Each potato cutter stands on four rubber suction cups. This part joins a cup to the machine's foot, and 80,000 are needed a year.

- Heights are from the worktop. The cup's neck is 25 mm across and ends at 28 mm. The hollow under the cup reaches up to 12 mm. The rubber is moulded round this part.
- The foot rests on the neck. It has a 5.5 mm hole with an 11 mm wide recess, 2 mm deep, in its underside. From the recess to the nut's seat above is 5.3 mm.
- An M5 nut, 4.7 mm high, is tightened from above. It must not squeeze the rubber or turn the part in it.
- Load: 210 N upward on a rear cup while a hard potato is cut.
- Wet, washed often.

The nut needs metal to pull against, so the stud has an 8 mm collar that stands 2 mm out of the rubber. It seats in the foot's recess, and the clamping force runs from collar to nut without passing through the cup.

Below, the collar runs 7 mm into the neck and ends in a hexagonal head, 15 mm across flats and 2.5 mm thick. The flats resist turning when the nut is tightened. The 7 mm of rubber over the head has about 52 × 7 = 364 mm² to shear, so 210 N gives about 0.6 MPa. Under the head, 6.5 mm of rubber remains above the hollow.

The shank above the collar is 15.5 mm long. It passes the foot and the nut with 5.5 mm over, and its first 1.2 mm is plain for the thread's run-out.

At this quantity I cold head it from 304 stainless wire and roll the M5 thread.

The part in CadQuery (millimetres):

```python
"""Cup stud. z = 0 is the worktop, and z points up. The head and most of the collar lie in the rubber, and are bonded to it."""

import math

import cadquery as cq

TIP, HEX_RIM, HEX_BEVEL = 0.6, 0.58, 0.075  # chamfer on the end of a screw; radius and chamfer of a hexagon's blank, per mm across flats
CUP_H = 28
CUP_STUD_D, CUP_STUD_L, CUP_BLANK_D, CUP_RUN_OUT = 5, 15.5, 4.48, 1.2  # M5, rolled on a blank of the pitch diameter
CUP_HEAD, CUP_COLLAR, COLLAR_SUNK = (15, 2.5), (8, 9), 2  # widths and heights; the nut draws the collar into a spot face in the sole
CUP_SHOULDER = CUP_H + COLLAR_SUNK


def hexagon(flats, height):
    prism = cq.Workplane("XY").polygon(6, flats / math.cos(math.radians(30))).extrude(height)
    return (
        cq.Workplane("XY")
        .circle(flats * HEX_RIM)
        .extrude(height)
        .edges("<Z or >Z")
        .chamfer(flats * HEX_BEVEL)
        .intersect(prism)
    )


stud = (
    hexagon(*CUP_HEAD)
    .translate((0, 0, CUP_SHOULDER - CUP_COLLAR[1] - CUP_HEAD[1]))
    .faces(">Z")
    .workplane()
    .circle(CUP_COLLAR[0] / 2)
    .extrude(CUP_COLLAR[1])
    .faces(">Z")
    .workplane()
    .circle(CUP_BLANK_D / 2)
    .extrude(CUP_RUN_OUT)
    .faces(">Z")
    .workplane()
    .circle(CUP_STUD_D / 2)
    .extrude(CUP_STUD_L - CUP_RUN_OUT)
    .edges(">Z")
    .chamfer(TIP)
)

result = stud
```
